- Carries the machine's data on the side of an engine's flywheel housing, for as long as the machine lasts.
- Seat: a flat machined face on cast iron.
- Datum: the midpoint between two 3 mm holes in that face, 54 mm apart on a level line. Grooved pins with heads of 5.2 mm are driven into them.
- Room from the datum: 36 mm to each side, 12 mm up to the face's edge, and 20 mm down to two bolt heads.
- No load but vibration at 1500 rpm; oil, diesel, warm metal and wiping with rags.
- Needed: 400 a year.

The plate must outlast oil, heat and rags, so I make it of brass, which does not rust under its paint. It is cut flat by laser from 1 mm sheet, thin enough for the pins to keep most of their length in the iron and stiff enough to lie flat between them.

The outline is 62 × 20 mm. That leaves 5 mm to the end of the room on each side and 2 mm above. Between the pins' heads 48.8 mm remains for the data. Print on the plate's paint would not outlast diesel and rags, so the data is engraved 0.2 mm deep through the paint into the brass, which leaves 0.8 mm under the letters. There is room for five lines, 3.6 mm apart, with capitals 2.5 mm high, and the longest takes about 42 mm. The three in the middle give the rating, which all the sets share. The top line is kept for the maker's name, and the last one for each set's number and year. These are engraved in the same pass, from the works' list. The two holes are 3.2 mm, 54 mm apart: 0.2 mm over the pins, so the plate drops on without filing, while the 5.2 mm heads still cover them. Each hole keeps 2.4 mm of metal to the plate's end. The corners have a 2 mm radius, and tumbling takes off the edges, because people wipe across them.

CAD program (CadQuery, mm):

```python
"""Rating plate."""

import cadquery as cq

RATING_T = 1
RATING_HOLES = [(-27, 0), (27, 0)]
RIVET_D = 3
RATING_DATA = ["STANDBY 10 kVA", "230/400 V  14.4 A", "50 Hz  1500 rpm  PF 0.8"]
LETTER, LINE, ENGRAVED = 3.5, 3.6, 0.2  # letter size, line spacing, depth

result = (
    cq.Workplane("XY")
    .box(62, RATING_T, 20, centered=(True, False, True))
    .translate((0, -RATING_T, 0))
    .edges("|Y")
    .fillet(2)
    .faces("<Y")
    .workplane(origin=(0, 0, 0))
    .pushPoints(RATING_HOLES)
    .hole(RIVET_D + 0.2)
    # The top line is left free for the maker's name
    .center(0, LINE)
    .text(RATING_DATA[0], LETTER, -ENGRAVED)
    .center(0, -LINE)
    .text(RATING_DATA[1], LETTER, -ENGRAVED)
    .center(0, -LINE)
    .text(RATING_DATA[2], LETTER, -ENGRAVED)
    # Each set's own number and year follow on this line
    .center(-23, -LINE)
    .text("No.", LETTER, -ENGRAVED, halign="left")
)
```
